- Carries the solenoid valve that shuts off a machine's water inlet.
- Datum: the middle of the valve's underside, x to the right, y to the rear.
- The valve weighs 0.42 kg. Its foot is 54 x 30, with holes for M4 at x = ±22, y = 0, and is 5 thick. The water line runs along y, 20 above the datum.
- The only support near it is a square post of 304 tube, 30 x 30 x 3 with corner radii of 4. Its front face is at y = 48 and its middle at x = 80. The post has no holes here.
- A tube of 9.5 passes along y at x = 45, its centre 20 above the datum.
- A fitter tightening the line may lean on the valve with 50 N.
- Drips of deionised water; 40 brackets a year.

A flat plate reaches both valve and post, so there is nothing to bend. I laser-cut it from 6 mm 304, which welds to the post and doesn't rust.

The plate is 120 x 50 mm under the valve. An arm runs back from its right end to the post. The arm is 22 mm wide, exactly the flat between the post's corner radii, so the weld sits on flat wall. The plate passes below the neighbouring tube.

Leaning on the valve with 50 N bends the arm's root with 50 x 48 = 2,400 N mm, or 18 MPa, and twists it with 50 x 80 = 4,000 N mm, about as much again. Both are low for 304.

Two M4 threads in the plate take the valve's screws, so no nuts are needed underneath.

The model, in CadQuery:

```python
"""Shut-off bracket."""

import cadquery as cq


def paired(*points):
    """Each point on the left and on the right."""
    return [(side * x, y) for x, y in points for side in SIDES]


SIDES = (-1, 1)
WIDTH, DEPTH = 500, 760
SKIN = 10
INNER_X = WIDTH / 2 - SKIN
INNER_Y = DEPTH - SKIN
TUBE = 30
TUBE_R = 4
POST_X = INNER_X - TUBE / 2
BAY_REAR = INNER_Y - TUBE
SERVICES = {"Water": 145, "Return": 190}  # the valve's line and the tube beside it: x from the machine's middle
SHUT_OFF_Y = 672
SHUT_OFF_SCREWS = paired((22, 0))
SHUT_OFF_PLATE = (120, 50, 6)

w, length, t = SHUT_OFF_PLATE
arm = TUBE - 2 * TUBE_R
right = POST_X + arm / 2 - SERVICES["Water"]
rear = BAY_REAR - SHUT_OFF_Y

bracket = (  # its arm is welded to the right rear post
    cq.Workplane("XY")
    .polyline(
        [
            (right - w, -length / 2),
            (right, -length / 2),
            (right, rear),
            (right - arm, rear),
            (right - arm, length / 2),
            (right - w, length / 2),
        ]
    )
    .close()
    .extrude(-t)
    .edges("|Z and (not >Y)")
    .fillet(4)
    .faces(">Z")
    .workplane(origin=(0, 0, 0))
    .pushPoints(SHUT_OFF_SCREWS)
    .hole(4)
)

result = bracket
```
